A welded pedestal carries an industrial robot. This part is one of the two long sides of its upper frame.

- The frame measures 900 x 800 mm outside. Its short sides are square tubes of 203.2 mm with 10 mm corner radii.
- Four legs of the same section stand flush in the frame's corners, with centres 696.8 mm apart along this part and 596.8 mm across.
- A steel plate, 960 x 850 x 29 mm, lies on the frame. Its underside is 203.2 mm above the leg tops.
- Robot and payload weigh 13 kN and tilt the frame by up to 20 kN m in any direction.
- Everything is welded and then painted. The hall is dry and full of lint, which shouldn't collect inside the frame.
- 200 are needed a year.

The part has to bridge two legs, carry half the plate and close a corner at each end. I saw it from square tube of 203.2 x 6.35 mm in S235, which meets the legs and short sides flush.

Both ends are mitred at 45°. The outer side is 900 mm long and the inner side 493.6, which is the clear span between the legs. Each mitre closes the end of the tube that it meets, so the frame needs no caps and lint stays out.

Tilting puts 20 kN m / 0.597 m = 33.5 kN on one side of the frame, and the weight adds 6.5 kN. Taken as one load at midspan, 40 kN x 0.494 m / 4 gives 4.9 kN m. With a section modulus of about 310 cm³ the stress is 16 MPa, far below the 235 MPa yield. There are no holes, since the plate above is welded on.

The part in CadQuery (millimetres):

```python
"""Long beam: it's drawn along z, about its middle, with its short inner side toward +x; in the frame it lies level, with +y up."""

import cadquery as cq

BEAM, BEAM_WALL, BEAM_R = 203.2, 6.35, 10
FRAME_X = 900

w = BEAM
h = BEAM
wall = BEAM_WALL
length = FRAME_X
radius = BEAM_R

bore = (
    cq.Workplane("XY")
    .box(w - 2 * wall, h - 2 * wall, length)
    .edges("|Z")
    .fillet(radius - wall)
)

mitre = (
    cq.Workplane("XZ")
    .polyline([(-w / 2, -length / 2), (w / 2, w - length / 2), (w / 2, length / 2 - w), (-w / 2, length / 2)])
    .close()
    .extrude(h, both=True)
)

piece = (
    cq.Workplane("XY")
    .box(w, h, length)
    .edges("|Z")
    .fillet(radius)
    .cut(bore)
    .intersect(mitre)
)

result = piece
```
